- Joins the arm-twist drive of a humanoid robot to its elbow drive. Each robot has a left and a right arm, mirror images: 1,000 brackets a year.
- Datum: origin where the twist axis (z, up) crosses the elbow axis (y, outward).
- Twist output: 34 mm flange, face at z = 114, to be seated 2 mm deep. Six M3 threads on 29 mm and a 2 mm pin 14.5 mm out along y. Leads come down its middle. The fixed bracket above ends at z = 117.
- Elbow drive: 60 mm diameter, from its mounting face at y = 27 back to y = -40. Spigot 42 mm, 2.5 high; six M3 threads on 51 mm.
- Outer cover: bosses meet the bracket at y = 31, z = 71 and 51, and take 2.9 mm screws from inside.
- Inner cover: M3 screws at y = -31, z = 100 and 84.
- Either drive gives up to 40 N m.

A left and a right bracket would double the programs and the stock. This one is symmetrical about the plane x = 0, so the same piece turned half round fits the other arm.

It is an L, milled from 7075-T6 and anodised. A 12 mm top plate takes the twist flange. A web 28 mm wide and 9 mm thick runs down outside the elbow drive and ends in a ring round it. The drive's screws need only 4 mm of wall, so the housing is let 5 mm into the web.

Peak elbow torque bends the web edgewise: 40,000 / (9 × 28² / 6) = 34 MPa. Peak twist gives about 66 MPa of shear in the plain web, and more beside the two counterbores for the outer cover's screws. Both are low for this alloy.

On the other side a short 5 mm cheek only carries the inner cover's threads. It stops at z = 77, clear of the elbow drive.

CAD program (build123d, mm):

```python
"""Elbow bracket. The origin lies on the twist axis, 240 mm above the brief's datum: the elbow axis is at z = -240."""

import math
from collections import namedtuple
from dataclasses import dataclass
from build123d import *

UPPER_ARM = 240
WAY = {"x": Vector(1, 0, 0), "y": Vector(0, 1, 0), "z": Vector(0, 0, 1)}
X, Y, Z = WAY.values()
SKETCH_PLANE = {"x": Plane.YZ, "y": Plane.XZ, "z": Plane.XY}
LEAD = 0.5  # lead-in chamfer of seats, spigots and pins


def polar(radius, angle, about=(0, 0)):
    return about[0] + radius * math.cos(math.radians(angle)), about[1] + radius * math.sin(math.radians(angle))


def facing(at, way, x_dir=None):
    """A place whose z axis points along way."""
    return Location(Plane(at, x_dir=x_dir, z_dir=way))


def closed(arcs):
    """The face inside arcs (start, middle, end) and corners, joined by straight lines."""
    edges = [Edge.make_three_point_arc(*arc) for arc in arcs if len(arc) == 3]
    edges += [Edge.make_line(a[-1], b[0]) for a, b in zip(arcs, arcs[1:] + arcs[:1]) if (a[-1] - b[0]).length > 1e-6]
    return Face(Wire(edges))


def outline(*corners):
    """A sketch through corners (u, v) or (u, v, radius)."""
    points, arcs = [Vector(*c[:2]) for c in corners], []
    for k, (corner, p) in enumerate(zip(corners, points)):
        if len(corner) == 2:
            arcs.append([p])
            continue
        a, b = (points[k - 1] - p).normalized(), (points[(k + 1) % len(points)] - p).normalized()
        half, r = math.radians(a.get_angle(b)) / 2, corner[2]
        arcs.append([p + a * (r / math.tan(half)), p + (a + b).normalized() * (r / math.sin(half) - r), p + b * (r / math.tan(half))])
    return closed(arcs)


def belt(*circles):
    """A sketch like a belt laid anticlockwise round circles (u, v, radius); a negative radius presses it in."""
    normals = [math.degrees(math.atan2(b[1] - a[1], b[0] - a[0]) - math.acos((a[2] - b[2]) / math.dist(a[:2], b[:2])))
               for a, b in zip(circles, circles[1:] + circles[:1])]
    arcs = []
    for k, (u, v, r) in enumerate(circles):
        turn = (normals[k] - normals[k - 1]) % 360 - 360 * (r < 0)
        arcs.append([Vector(polar(r, normals[k - 1] + turn * f, (u, v))) for f in ((0, 0.5, 1) if r else (0,))])
    return closed(arcs)


def laid(axis, level, sketch):
    """The sketch square to an axis: its (u, v) are (y, z), (x, z) or (x, y)."""
    return sketch.moved(Pos(WAY[axis] * level) * Location(SKETCH_PLANE[axis]))


def pad(axis, start, end, *sketches, mode=Mode.ADD):
    extrude([laid(axis, start, s) for s in sketches], end - start, dir=WAY[axis], mode=mode)


def half_section(profile):
    return laid("y", 0, outline(*[(d / 2, *rest) for d, *rest in profile]))


def drill(places, *steps):
    """A hole of steps (diameter, z) at each place."""
    profile = [(0, steps[0][1]), *steps, *([(0, steps[-1][1])] if steps[-1][0] else [])]
    tool = Solid.revolve(half_section(profile), 360, Axis.Z)
    with Locations(*places):
        add(tool, mode=Mode.SUBTRACT)


def seat(place, d, depth, lead=LEAD):
    """A bore with a lead-in, sunk from the face at place."""
    drill([place], (d + 2 * lead, 0), (d, -lead), (d, -depth))


PITCH = {2: 0.4, 2.5: 0.45, 3: 0.5, 4: 0.7, 5: 0.8, 6: 1, 8: 1.25}  # ISO 261
CLEARANCE = {2: 2.4, 2.2: 2.6, 2.5: 2.9, 2.9: 3.4, 3: 3.4, 4: 4.5, 5: 5.5, 6: 6.6, 8: 9}  # ISO 273
CAP_HEAD = {2: 3.8, 2.2: 4.2, 2.5: 4.5, 2.9: 5.5, 3: 5.5, 4: 7, 5: 8.5, 6: 10, 8: 13}  # ISO 4762
SUNK_HEAD = 2.24  # ISO 10642, in diameters
DRILL_POINT = math.tan(math.radians(20)) / 2


class Screws(namedtuple("Screws", "kind d length grip seats")):
    """A set of like screws. Each seat lies under a head, with z pointing out; the thread begins at grip below it."""

    def at(self, place):
        return self._replace(seats=[place * s for s in self.seats])

    def sided(self, side):
        """The same, or their mirror image."""
        flip = lambda v: Vector(v.X, side * v.Y, v.Z)
        return self._replace(seats=[facing(flip(s.position), flip(Plane(s).z_dir)) for s in self.seats])

    @property
    def depth(self):
        return self.length + math.ceil(3 * PITCH[self.d]) / 2

    def threads(self):
        ends = [[tuple((s * Pos(0, 0, -z)).position) for z in (self.grip, self.depth)] for s in self.seats]
        return [{"male": False, "d": self.d, "pitch": PITCH[self.d], "from": a, "to": b} for a, b in ends]


def screws(kind, d, length, grip, way, points):
    return Screws(kind, d, length, grip, [facing(p, way) for p in points])


def circle_of(count, diameter, z, first=None):
    first = 180 / count if first is None else first
    return [(*polar(diameter / 2, first + 360 * k / count), z) for k in range(count)]


def clear(s, sunk=0):
    """Clearance holes: countersunk to suit, or counterbored so deep."""
    d = CLEARANCE[s.d]
    if s.kind == "Countersunk":
        mouth = round(SUNK_HEAD * s.d + 0.04, 2)
        drill(s.seats, (mouth, 0), (d, (d - mouth) / 2), (d, -s.grip))
    else:
        head = [(CAP_HEAD[s.d] + 0.6, z) for z in (sunk, 0)] if sunk else []
        drill(s.seats, *head, (d, 0), (d, -s.grip))


def tap(s, through=0):
    """Tapped holes: blind, with the core hole running on, or through a wall so thick."""
    core, end = s.d - PITCH[s.d], s.depth + 2 * PITCH[s.d]
    if through:
        drill(s.seats, (s.d, -s.grip), (s.d, -s.grip - through))
    else:
        drill(s.seats, (s.d, -s.grip), (s.d, -s.depth), (core, -s.depth), (core, -end), (0, -end - DRILL_POINT * core))


WELL_FLOOR = 2


def cover_screws(way, points, length=8):
    """M3 button heads in wells whose floors rest on the frame at these points."""
    return screws("Button", 3, length, WELL_FLOOR, way, [Vector(p) + way * WELL_FLOOR for p in points])


ELBOW_CHEEK = 31
INNER_ARM_SCREWS = cover_screws(-Y, [(0, -ELBOW_CHEEK, z) for z in (-140, -156)], 6)
OUTER_ARM_SCREWS = screws("Tapping", 2.9, 9.5, 3, -Y, [(0, ELBOW_CHEEK - 3, z) for z in (-169, -189)])
WEB = 2
PILOT_LEAD = 0.3
END_ROOM = 5
SHIELD_WEB = 1
BOARD_GAP = 3
BOARD_T = 1.6
CAP_TOP = 1.5
TUBE_D = 10
ROTOR_BEARING = (15, 24, 5)  # 6802
PHASE_PITCH = 5
PIN_GRIP = 0.02  # holes for ISO 2338 m6 pins are reamed so much under size
CARRIER_RIM, STAGE_GAP = 1.5, 2
DRIVE_LID = (83, 1.5, 77)  # diameter, thickness, screws' circle


@dataclass(frozen=True)
class Drive:
    name: str
    od: float
    motor: tuple  # stator outside, stack, air gap, rotor bore
    bearing: tuple  # crossed rollers: bore, outside, width
    abutment: float  # the bore of what bears on their outer ring
    annulus: float  # the ring gear's pitch circle
    stages: tuple  # from the motor on: the sun's pitch circle, face width
    torque: tuple  # at the output: rated, peak
    flange: float
    seal: float
    spigot: float
    plate: float  # the link's wall that it bolts to
    pilot: float  # how deep the flange sits in the next link
    mount: tuple  # count, thread, circle, length
    output: tuple  # thread, circle, engagement, dowel
    carrier: tuple  # thread, circle, length, peg
    gear: tuple  # screws of the ring gear: kind, thread and peg, circle, length
    cap_thread: float
    board: float
    ears: float  # the circle of the board's screws
    phase_r: float
    plug_room: float
    mouths: tuple  # x of the outward and of the inward sockets' mouths, y of the outward ones, half width of their window
    rows: int = 1  # output bearings, side by side
    rim: float = CARRIER_RIM  # of carrier and ring gear, behind them

    @property
    def ratio(self):
        return round(math.prod(1 + self.annulus / sun for sun, _ in self.stages), 1)

    @property
    def stand(self):
        return self.plate + 1 + self.pilot

    @property
    def mouth(self):
        return TUBE_D + (1 if self.flange < 40 else 4)

    @property
    def dowel_seat(self):
        """The smallest dowel is a grooved pin, which grips in a plain hole."""
        return self.output[3] - PIN_GRIP * (self.output[3] > 2)

    @property
    def gear_front(self):
        return -WEB - self.rows * self.bearing[2]

    @property
    def carrier_front(self):
        """The carrier's spigot reaches into the bearing."""
        return self.gear_front + self.carrier[0] + 1 - CARRIER_RIM

    @property
    def carrier_thick(self):
        return self.carrier_front - self.gear_front + self.rim

    @property
    def gear_back(self):
        return self.gear_front - self.rim + CARRIER_RIM - STAGE_GAP - sum(wide + STAGE_GAP for _, wide in self.stages)

    @property
    def stack_front(self):
        return self.gear_back - END_ROOM

    @property
    def hub_front(self):
        """Where the magnets' bore has room for it, the front bearing lies within them."""
        return self.stack_front - 5 * (self.motor[3] > ROTOR_BEARING[1] + 6)

    @property
    def sun_ends(self):
        return self.hub_front + 1 + ROTOR_BEARING[2], self.gear_back + STAGE_GAP + self.stages[0][1]

    @property
    def stack_back(self):
        return self.stack_front - self.motor[1]

    @property
    def back(self):
        return self.stack_back - END_ROOM - 1

    @property
    def board_z(self):
        return self.back - SHIELD_WEB - BOARD_GAP

    @property
    def end(self):
        return self.board_z - BOARD_T - self.plug_room - CAP_TOP

    def mount_screws(self):
        count, d, circle, length = self.mount
        return screws("Countersunk", d, length, self.plate, Z, circle_of(count, circle, self.plate))

    def output_screws(self, kind="Cap", grip=0):
        """With two bearings they go on through the flange into the steel carrier."""
        d, circle, engaged, _ = self.output
        clamped = grip + (self.stand - self.carrier_front) * (self.rows > 1)
        length = max(n for n in (5, 6, 7, 8, 9, 10, 12, 16, 20, 32, 45) if n <= clamped + engaged and (n % 2 == 0 or n > 40 or not grip))
        return screws(kind, d, length, clamped, Z, circle_of(6, circle, self.stand + grip))

    def carrier_screws(self):
        d, circle, length, _ = self.carrier
        grip = length + 0.5 - self.carrier_thick
        return screws("Cap", d, length, grip, Z, circle_of(3, circle, self.carrier_front + grip))

    def into_carrier(self):
        return [self.carrier_screws(), self.output_screws()][:self.rows]

    def pegs(self):
        return circle_of(3, self.carrier[1], self.carrier_front, 0)

    def gear_screws(self):
        """Between the mounting screws; the link covers their heads."""
        kind, d, circle, length = self.gear
        sunk, angles = d * (kind == "Cap"), (-6, 6) if self.rows > 1 else (0,)
        return screws(kind, d, length, -self.gear_front - sunk, Z, [p for a in angles for p in circle_of(self.mount[0], circle, -sunk, a)])

    def gear_pegs(self):
        return [p[:2] for p in circle_of(4, self.gear[2], 0, 90 / self.mount[0])]

    def cap_screws(self):
        return screws("Cap", self.cap_thread, 12, 7, -Z, circle_of(4, (self.od + self.motor[0]) / 2, self.back - 7))

    def board_screws(self):
        """The first lies beside the phase pins."""
        return screws("Cap", 2, 5, BOARD_T, -Z, circle_of(3, self.ears, self.board_z - BOARD_T, 90))

    def lid_screws(self):
        _, t, circle = DRIVE_LID
        return screws("Countersunk", 2, 6, t, Z, circle_of(3, circle, t)).at(self.lid())

    def lid(self):
        return facing(Z * self.end, -Z, X)

    def dowel(self):
        return Pos(self.output[1] / 2, 0, self.stand)

    def sockets(self):
        outward, inward, y, _ = self.mouths
        return [(outward, y), (inward, 0), (outward, -y)] if y else [(outward, 0), (inward, 0)]

    def phase_pins(self):
        return [(k * PHASE_PITCH, self.phase_r) for k in (-1, 0, 1)]


ARM = Drive("Arm", 60, (50, 14, 34, 26), (25, 41, 8), 37, 39, ((18, 3), (16, 2), (17, 5)), (14, 40), 34, 39, 42, 4, 2,
            (6, 3, 51, 10), (3, 29, 6, 2), (3, 18, 12, 4), ("Cap", 2, 46.5, 12), 2.5, 51, 53, 21, 7.3, (19, -11, 0, 8))


def drive_seat(d, place):
    """In the link that carries a drive: the bore for its spigot and the holes for its screws."""
    drill([place], (d.spigot, 0), (d.spigot, d.plate))
    clear(d.mount_screws().at(place))


class Coupling(namedtuple("Coupling", "drive place kind grip thick bore", defaults=[13])):
    """Where a link is bolted to a drive's output; thick is the link's wall above the flange."""

    def screws(self):
        return self.drive.output_screws(self.kind, self.grip).at(self.place)

    def cut(self):
        d = self.drive
        seat(self.place * Pos(0, 0, d.stand - d.pilot) * Rot(180, 0, 0), d.flange, d.pilot, PILOT_LEAD)
        drill([self.place * Pos(0, 0, d.stand)], (self.bore, 0), (self.bore, self.thick))
        drill([self.place * d.dowel()], (d.output[3], 0), (d.output[3], self.thick))
        clear(self.screws(), self.thick - self.grip)


TWIST_DRIVE = facing((0, 0, -119), -Z, X)
ELBOW_MOUNT, ELBOW_WEB = 27, 9
ELBOW_DRIVE = facing((0, ELBOW_MOUNT, -UPPER_ARM), Y, Z)
TWIST_OUTPUT = Coupling(ARM, facing(TWIST_DRIVE.position, -Z, Y), "Cap", 10, 10)
RING_R = ARM.od / 2 + 1.5

top, face = TWIST_DRIVE.position.Z - ARM.stand + ARM.pilot, ELBOW_MOUNT + ARM.plate
under, inner = top - ARM.pilot - TWIST_OUTPUT.thick, face - ELBOW_WEB
with BuildPart() as bracket:
    pad("z", under, top, belt((14, face, 0), (-14, face, 0), (0, 0, 21), (-14, -face, 0), (14, -face, 0), (0, 0, 21)))
    pad("y", inner, face, belt((14, under, 0), (-14, under, 0), (-23, 35 - UPPER_ARM, -9), (0, -UPPER_ARM, RING_R + 1), (23, 35 - UPPER_ARM, -9)))
    pad("x", -14, 14, outline((face, -163), (face, top), (-face, top), (-face, -163), (5 - face, -163), (5 - face, under, 4.2),
                              (inner, under, 4.2), (inner, -163)))
    seat(facing((0, inner, -UPPER_ARM), -Y), ARM.od + 0.1, ELBOW_WEB - ARM.plate)
    TWIST_OUTPUT.cut()
    drive_seat(ARM, ELBOW_DRIVE)
    clear(OUTER_ARM_SCREWS, 6)
    tap(INNER_ARM_SCREWS, through=6)

result = bracket.part
```
